Our rail trolley carries its cameras on a mast of 30 × 30 mm slotted aluminium profile with 8 mm slots. I need the holder for the mast's lower end, from which it can be taken out for transport. One per trolley, 10 a year.

The datum is the mast's axis at the top of an aluminium foot plate, 8 mm thick, to which the holder is welded. The mast stands on this plate. The plate reaches 20 mm forward, 34 mm back and 46 mm to each side. Its own M6 screws, heads 10 mm across, are 35 mm to each side, and their key comes from above.

The worst load is 100 N rearward, 628 mm up. M6 slot nuts can be used in the mast's front slot; the front is free for a key. It stands in the rain.

A short length of square tube surrounds the mast, and two screws through its front wall pull the mast's face against it. Tube of 40 × 40 × 4 mm has a 32 mm bore, so the 30 mm profile slides in freely. It is set with its front wall on the mast, and the 2 mm of play is left behind. Beside it, the plate's screw heads stay 10 mm clear.

The load gives 100 × 628 = 63 N m at the plate, about 12 MPa in the tube even across the drain notches at its foot. The front wall works harder. With screws 18 and 44 mm up, the upper one pulls with about 1,220 N in the middle of a 32 mm span. The strip that carries it reaches from the tube's top to halfway between the screws, 27 mm, less the 6.6 mm hole. Held at both ends, it bends with 1,220 × 32 / 8 = 4,880 N mm, about 90 MPa in a 4 mm wall. A 2 mm wall would see four times that, and 6063-T6 yields at about 170 MPa.

The tube is 58 mm long, which leaves 14 mm above the upper screw. It is sawn from 6063, with two 6.6 mm holes drilled in one wall only.

Welded to the plate all round, a plain tube would be a cup that holds rain about 15 mm deep, up to the lower screw hole, and ice there could jam the mast or split the tube. So the front and rear walls each have a notch 8 mm wide and 6 mm high in the middle of the lower edge, with the weld left open there. The rear notch drains the gap round the mast, but not the mast's front slot, which the screws hold shut against the front wall; the front notch drains that. It is only as wide as the slot, so the mast's face loses no support. One pass of an 8 mm cutter across the tube's foot makes both.

The model, in CadQuery:

```python
"""Mast socket. The origin is the tube's own axis at its foot, 1 mm behind the mast's axis; -X is the front."""

import cadquery as cq

CLEAR = {3: 3.4, 4: 4.5, 5: 5.5, 6: 6.6, 8: 9, 10: 11}
SOCKET_W, SOCKET_WALL, SOCKET_L, SOCKET_SCREWS = 40, 4, 58, (18, 44)
DRAIN_W, DRAIN_H = 8, 6  # as wide as the mast's slot


def box_tube(w, h, wall, length):
    """A length of rectangular tube along z, from z = 0."""
    return cq.Workplane("XY").rect(w, h).rect(w - 2 * wall, h - 2 * wall).extrude(length)


holes = (
    cq.Workplane("YZ")
    .pushPoints([(0, z) for z in SOCKET_SCREWS])
    .circle(CLEAR[6] / 2)
    .extrude(-SOCKET_W)
)
# drain notches, front and rear; the weld is left open there
drain = cq.Workplane("XY").box(SOCKET_W, DRAIN_W, DRAIN_H, centered=(True, True, False))

tube = box_tube(SOCKET_W, SOCKET_W, SOCKET_WALL, SOCKET_L).cut(holes).cut(drain)

result = tube
```
